Half of a toy parrot's yellow belly, split down the middle. It carries the body on the hips and clamps the neck. Datum: hip axis on the split plane, x toward the head, z up; your half is y < 0 and reaches 16.5 mm at its widest.

- Hip pin: 2.4 mm, at the origin.
- Second 2.4 mm pin, 6.8 mm from it, sweeps 162 to 237 degrees from x.
- Thigh: 8.6 mm wide, inner face at y -11.4, same sweep.
- Rod from below: 10 mm wide, its head 3.4 thick; keep x -17 to -1 free.
- Neck: 6.4 mm square at x 29.4 to 30.8, z 3.5, with a 10.8 mm flange behind; in front the neck is 8 mm round.
- Other half: 1.9 mm pegs, 2.2 long, at (-24, 9.3) and (13.5, -9); a 2 mm screw at (17, -1.2), whose 4.4 mm boss stands 1.5 mm past the split plane into yours.
- Back: 2 mm screws from the side at (-16, 13), y -6.8 and (25.3, 6), y -6.6.

The body must turn freely.

Splitting the belly on its middle plane lets every bore, slot and peg hole run sideways, along the draw. A two-plate mould makes it in yellow ABS with a 1.4 mm wall.

The hip bearing is a boss about 9 mm long that stops 0.2 mm short of the rod's head. Its bore tapers with the draft from 2.67 to 2.5 mm, so it turns freely and still holds the body straight. An arc slot of about 3.2 mm lets the second pin sweep without touching. The thigh swings in a bay of 5 mm radius whose floor is at y -11, 0.4 mm from its inner face.

A wall, which its draft thins to x 29.6 to 30.8 at the neck, grips the neck's square with 0.04 mm of play a side, and the flange pulls on that wall.

The joining screw's head is sunk to y -3, on an ear 1.5 mm thick. The two ears for the back's screws stand on webs, because they lie far from the outer wall.

CAD program (build123d, mm):

```python
"""Right belly."""

import functools
import math
from bisect import bisect
from itertools import accumulate
from build123d import *

PILOT, CLEAR, BOSS_D, HEAD_ROOM = 1.6, 2.3, 4.4, 4.6  # for 2 mm tapping screws
LINK_PLAY = 0.12  # in the pivots that set the bird's pitch
DRIVE_PIN_R = 6.8
HIP_PIN_D = 2.4
BODY_WALL = 1.4
BODY_ROWS = [(-65, -10, 10, 45.5, 50.5, 3.5, 48), (-60, -12, 12, 37.5, 41.8, 3.5, 39.5), (-55, -12, 12, 32, 35.8, 3.5, 33.8), (-49, -10.5, 10.5, 26.8, 30.4, 3.5, 28.5),
             (-43, -8.5, 8.5, 22.4, 26, 3.2, 24.2), (-38, -7, 7, 18.6, 22.7, 2.8, 20.6), (-32, -7.5, 7.5, 13, 20, 2.5, 16.8), (-24, -10, 10, 5, 18.5, 2.3, 12.5),
             (-14, -13, 13, -4, 19, 2.3, 8), (-2, -15.5, 15.5, -10.5, 20, 2.3, 4.5), (9, -16.5, 16.5, -12.3, 20.3, 2.3, 3), (18, -15, 15, -10.8, 19, 2.3, 2),
             (24, -12.7, 12.7, -8.3, 16.7, 2.3, 1.5), (32, -10.3, 10.3, -5.2, 14, 2.3, 1.5)]
RUMP_ROW = (-33, -4.5, 4.5, 14.3, 19.9, 2.3, 17.3)  # where the hollow ends
BREAST_END, BACK_FRONT, BELLY_REAR, WAIST_SLOPE = 3.5, 29.2, -35, 0.62
ROD_GAP, THIGH_BAY_Y, DRIVE_SLOT = (-17.7, -0.7, 5.6), 11, (160, 241)
BELLY_SCREW, BELLY_PEGS = (17, -1.2), [(-24, 9.3), (13.5, -9)]
SHOULDER_SCREW, SHOULDER_Y = (25.3, 6), 6.6
RUMP_SCREW = (-16, 13)
RUMP_Y = 6.8
NECK_Z = 3.5
NECK_D = 8
COLLAR_X = 29.4
COLLAR_END = 30.8
NECK_SQUARE = 6.4
ROCKER_Y = 1.9
ROCKER_T = 2.4
PINCH_STOP = (5.9, 7.2)
PINCH_D = 4.6
RIB_LIP_W = 1.5
RIB_OVERLAP = 0.6
ROD_HEAD_T = 3.4


def toward(point, distance, degrees):
    return point[0] + distance * math.cos(math.radians(degrees)), point[1] + distance * math.sin(math.radians(degrees))


def bearing(a, b):
    return math.degrees(math.atan2(b[1] - a[1], b[0] - a[0]))


def polygon(points, r=0):
    face = Face(Wire.make_polygon([(*p, 0) for p in points]))
    face = face.fillet_2d(r, face.vertices()) if r else face
    return face if face.normal_at().Z > 0 else polygon(points[::-1], r)


def oblong(u0, u1, v0, v1, r=0):
    return polygon([(u0, v0), (u1, v0), (u1, v1), (u0, v1)], r)


def disc(at, d):
    return Face(Wire.make_circle(d / 2, Plane((*at, 0))))


def belt(*circles):
    """The outline that a string makes round circles (centre, radius), listed anticlockwise."""
    pairs = list(zip(circles, circles[1:] + circles[:1]))
    ways = [bearing(a, b) - math.degrees(math.acos((p - q) / math.dist(a, b))) for (a, p), (b, q) in pairs]
    edges = []
    for ((a, p), (b, q)), way, then in zip(pairs, ways, ways[1:] + ways[:1]):
        edges.append(Edge.make_line(toward(a, p, way), toward(b, q, way)))
        edges.append(Edge.make_three_point_arc(*(toward(b, q, way + (then - way) % 360 * k / 2) for k in range(3))))
    return Face(Wire(edges))


def arc_slot(centre, r, start, end, w):
    middle, edges = (start + end) / 2, []
    for side, a, b in ((1, start, end), (-1, end, start)):
        edges.append(Edge.make_three_point_arc(*(toward(centre, r + side * w / 2, t) for t in (a, middle, b))))
        edges.append(Edge.make_three_point_arc(toward(centre, r + side * w / 2, b), toward(toward(centre, r, b), w / 2, b + side * 90), toward(centre, r - side * w / 2, b)))
    return Face(Wire(edges))


def curved(*runs):
    """A closed outline: each run of points is a smooth curve, and straight lines join the runs."""
    edges = []
    for run, after in zip(runs, runs[1:] + runs[:1]):
        if len(run) > 1:
            edges.append(Edge.make_spline([Vector(p) for p in run]))
        if math.dist(run[-1], after[0]) > 1e-6:
            edges.append(Edge.make_line(run[-1], after[0]))
    return Face(Wire(edges))


def prism(outline, axis, start, end, draft=0):
    """The outline, drawn in (y, z), (x, z) or (x, y), extruded along x, y or z; it narrows toward the end by the draft."""
    plane = {"x": Plane.YZ.offset(start), "y": Plane.XZ.offset(-start), "z": Plane.XY.offset(start)}[axis]
    rise = (0, 0, abs(end - start))
    solid = Solid.extrude_taper(outline, rise, draft) if draft else Solid.extrude(outline, rise)
    return plane * (solid if (end > start) == (axis != "y") else solid.mirror(Plane.XY))


def pad(outline, axis, start, end, draft=0):
    add(prism(outline, axis, start, end, draft))


def pocket(outline, axis, start, end, draft=0):
    add(prism(outline, axis, start, end, draft), mode=Mode.SUBTRACT)


def boss(at, d, axis, start, end, draft=0.7):
    """A round boss that is d across at its free end."""
    pad(disc(at, d + 2 * abs(end - start) * math.tan(math.radians(draft))), axis, start, end, draft)


def hole(at, d, axis, start, end, draft=0):
    pocket(disc(at, d), axis, start, end, draft)


def pilot(at, axis, start, end):
    """A cored hole for a 2 mm tapping screw, which enters at the start."""
    hole(at, PILOT + 0.06, axis, start, end, 0.55)


def lead_in(at, d, axis, start, way):
    """The chamfer at the mouth of a bore that runs from the start along the axis, this way."""
    hole(at, d + 0.5, axis, start, start + way * 0.3, 45)


def section(x, y0, y1, z0, z1, n, mid, slope):
    """The outline across x: y0 to y1 wide at height mid, z0 to z1 high; n is 2 for an ellipse and more for a fuller one. Both halves lean in from mid by the draft."""
    y, half, edges = (y0 + y1) / 2, (y1 - y0) / 2, []
    for high in (z1 - mid, z0 - mid):
        lean = min(slope * abs(high), 0.6 * half)
        turns = [k * math.pi / 400 for k in range(401)]
        rise = [abs(math.sin(t)) ** (2 / n) if 0 < k < 400 else 0 for k, t in enumerate(turns)]
        fine = [Vector(x, y + (half - lean * r) * math.copysign(abs(math.cos(t)) ** (2 / n), math.cos(t)), mid + high * r) for t, r in zip(turns, rise)]
        run = [0, *accumulate((b - a).length for a, b in zip(fine, fine[1:]))]
        spots = [(bisect(run, s := run[-1] * k / 12) - 1, s) for k in range(1, 12)]
        points = [fine[0], *(fine[i] + (fine[i + 1] - fine[i]) * ((s - run[i]) / (run[i + 1] - run[i])) for i, s in spots), fine[-1]]
        ways = [Vector(0, -lean, way * high).normalized() * (run[-1] / 12) for way in (1, -1)]
        edges.append(Edge.make_spline(points, ways, parameters=list(range(13)), scale=False))
    return Wire(edges)


def dome(row, depth):
    """Rows that close an end over depth."""
    x, y0, y1, z0, z1, n, mid = row
    y = (y0 + y1) / 2
    return [(x + depth * (1 - math.sqrt(1 - f * f)), y + (y0 - y) * f, y + (y1 - y) * f, mid + (z0 - mid) * f, mid + (z1 - mid) * f, n, mid)
            for f in (0.12, 0.2, 0.3, 0.4, 0.5, 0.6, 0.7, 0.8, 0.87, 0.93, 0.97, 0.99, 1)]


def even(rows):
    """Rows at even steps, on curves that pass through the given ones and never overshoot them."""
    steps = [math.hypot(b[0] - a[0], max(abs(v - u) for u, v in zip(a[1:5], b[1:5]))) for a, b in zip(rows, rows[1:])]
    rates = [[(v - u) / h for u, v in zip(a, b)] for a, b, h in zip(rows, rows[1:], steps)]
    slopes = [rates[0], *([2 * p * q / (p + q) if p * q > 0 else 0 for p, q in zip(a, b)] for a, b in zip(rates, rates[1:])), rates[-1]]
    out, count = [], max(round(sum(steps) / 4), 12)
    for i in range(count):
        s, k = i * sum(steps) / (count - 1), 0
        while k < len(steps) - 1 and s > steps[k]:
            s, k = s - steps[k], k + 1
        t, h = s / steps[k], steps[k]
        out.append([(1 + 2 * t) * (1 - t) ** 2 * a + t * (1 - t) ** 2 * h * p + t * t * (3 - 2 * t) * b + t * t * (t - 1) * h * q for a, b, p, q in zip(rows[k], rows[k + 1], slopes[k], slopes[k + 1])])
    return out


def laid(rows, wall=0, start=0, end=0):
    rows = [(*r[:6], r[6] if len(r) > 6 else (r[3] + r[4]) / 2) for r in rows]
    if wall:
        near = [(rows[max(k - 1, 0)], rows[min(k + 1, len(rows) - 1)]) for k in range(len(rows))]
        rows = [(r[0], *(r[i] + wall * math.hypot(1, (b[i] - a[i]) / (b[0] - a[0])) * (1 if i % 2 else -1) for i in range(1, 5)), *r[5:]) for r, (a, b) in zip(rows, near)]
    if start:
        rows = dome((rows[0][0] + wall, *rows[0][1:]), start) + rows[1:]
    if end:
        rows = rows[:-1] + dome((rows[-1][0] - wall, *rows[-1][1:]), -end)[::-1]
    return even(rows)


def lofted(rows, wall=0, start=0, end=0, draft=1.5):
    """A smooth solid along x through rows (x, y0, y1, z0, z1, fullness, widest line); with wall, the room inside. start, end: the depth of a dome that closes it."""
    rows = laid(rows, wall, start, end)
    near = [(rows[max(k - 1, 0)], rows[min(k + 1, len(rows) - 1)]) for k in range(len(rows))]
    steep = [min(math.hypot(1, max(abs(b[1] - a[1]), abs(b[2] - a[2])) / (b[0] - a[0])), 4) for a, b in near]
    return Solid.make_loft([section(*r, math.tan(math.radians(draft)) * s) for r, s in zip(rows, steep)])


@functools.cache
def body_skin():
    return lofted(BODY_ROWS, end=BREAST_END)


@functools.cache
def body_room(wall=BODY_WALL):
    return lofted([RUMP_ROW, *(r for r in BODY_ROWS if r[0] > RUMP_ROW[0] + 2)], wall, end=BREAST_END - wall / 2)


def waistline(rise, start, end):
    """The body's widest line in the side view, raised a little."""
    return [(r[0], r[6] + rise) for r in laid(BODY_ROWS, end=BREAST_END) if start < r[0] < end]


def back_zone(gap=0):
    """What the back takes of the body: the tail, and all above the waist as far as the breast."""
    line = waistline(0.7 - gap, BELLY_REAR + 1, BACK_FRONT - 4)
    front = BACK_FRONT + gap
    rear = (BELLY_REAR + gap, line[0][1] + WAIST_SLOPE * (line[0][0] - BELLY_REAR))
    return prism(curved([rear, *line], [line[-1], (front - 1.7, 3.3 - gap), (front, 8)], [(front + 0.3, 60)], [(-70, 60)], [(-70, 10)], [(rear[0] - 0.3, 10)]), "y", -20, 20)


def thigh_bay(side, grow=0, top=()):
    """The recess in which a thigh swings; top carries it on upward."""
    ends = [(0, 0), *top, *(toward((0, 0), 30, turn) for turn in (161, 234))]
    return prism(belt(*((end, 5 + grow) for end in ends)), "y", side * 18, side * (THIGH_BAY_Y - grow), 2)


def belly_bay(side, grow=0):
    return thigh_bay(side, grow, [(-1, 20)])


def above_belly(side):
    """The back's zone, leant by the belly's draft."""
    return Rot(-side * 0.6, 0, -side * 0.6) * back_zone(0.04)


def rod_gap(side):
    return prism(oblong(ROD_GAP[0], ROD_GAP[1], -14, 2.5, 0.8), "y", 0, side * ROD_GAP[2], 3)


def back_screws(side):
    return [(RUMP_SCREW, RUMP_Y)] + [(SHOULDER_SCREW, SHOULDER_Y)] * (side < 0)


side = -1

fill = body_room(BODY_WALL / 2)
with BuildPart() as half:
    add(body_skin() & prism(oblong(-40, 40, -20, 30), "y", 0, side * 20))
    add(body_room() - belly_bay(side, 1.6) - prism(oblong(COLLAR_X, 40, -20, 30), "y", side * 20, -side, 0.6), mode=Mode.SUBTRACT)
    for (x, z), y in back_screws(side):  # a web under each ear for the back's screws
        add(prism(oblong(x - 1.05, x + 1.05, z - 8.5, z), "y", side * 16, 0, 0.55) & fill)
    add([above_belly(side), belly_bay(side), rod_gap(side)], mode=Mode.SUBTRACT)
    for (x, z), y in back_screws(side):
        boss((x, z), BOSS_D, "y", 0, side * (y - 0.05))
        pad(oblong(x - 0.85, x + 0.85, z - 5, z), "y", 0, side * (y - 0.4), 0.55)
        pilot((x, z), "y", side * y, 0)
    # Hip bearing; the left half's is shorter, to clear a link beside the rod's head
    end = ROCKER_Y + ROCKER_T + 0.2 if side > 0 else -ROD_HEAD_T / 2 - 0.2
    boss((0, 0), 5.25, "y", side * (THIGH_BAY_Y - 1), end)
    hole((0, 0), HIP_PIN_D + LINK_PLAY + 0.18, "y", 0, side * (THIGH_BAY_Y + 0.5), 0.52)
    lead_in((0, 0), HIP_PIN_D + 0.25, "y", end, side)
    # Slot for the thighs' drive pin, with a rim
    add(prism(arc_slot((0, 0), DRIVE_PIN_R, *DRIVE_SLOT, HIP_PIN_D + 3.3), "y", side * (THIGH_BAY_Y - 1), side * (ROD_GAP[2] + 0.4), 0.7) & fill)
    pocket(arc_slot((0, 0), DRIVE_PIN_R, *DRIVE_SLOT, HIP_PIN_D + 0.9), "y", side * 14, side * 4, 0.7)
    # Square seat of the neck peg
    pocket(oblong(COLLAR_X - 1, 34, NECK_Z - NECK_SQUARE / 2 - 0.04, NECK_Z + NECK_SQUARE / 2 + 0.04), "y", 0, side * (NECK_SQUARE / 2 + 0.04))
    hole((0, NECK_Z), NECK_D + 0.1, "x", COLLAR_END, 34)
    # The screw that joins the halves: the left half has its boss, and a rib for a spring; this half has the ear under its head
    if side > 0:
        for top, end in ((PINCH_D / 2 + 0.05, 0.2), (RIB_LIP_W - PINCH_D / 2, -RIB_OVERLAP)):  # the spring's rib, and its lip
            add(prism(oblong(PINCH_STOP[0] - 0.05, PINCH_STOP[1] + 0.1, -PINCH_D / 2 - 0.05, top), "y", THIGH_BAY_Y - 0.8, ROCKER_Y + ROCKER_T + end, 0.55))
        add(prism(oblong(PINCH_STOP[0] + 0.1, PINCH_STOP[1] + 0.2, -PINCH_D / 2 - 0.2, PINCH_D / 2 + 0.2), "y", 18, THIGH_BAY_Y - 1.2, 0.55) & fill)
        add(prism(disc(BELLY_SCREW, BOSS_D + 0.38), "y", 18, -1.5, 0.55) & fill)
        pilot(BELLY_SCREW, "y", -1.5, 7)
    else:
        add(prism(disc(BELLY_SCREW, 7.4), "y", -18, -1.5, 0.7) & fill)
        hole(BELLY_SCREW, HEAD_ROOM + 0.2, "y", -18, -3, 0.7)
        hole(BELLY_SCREW, CLEAR, "y", -4, 0)
    for peg in BELLY_PEGS:
        add(prism(disc(peg, 4.2), "y", side * 14, 0, 0.7) & fill)
        if side > 0:
            pad(disc(peg, 1.9), "y", 0, -2.2, 2)
        else:
            hole(peg, 2, "y", 0, -2.8)

result = half.part
```
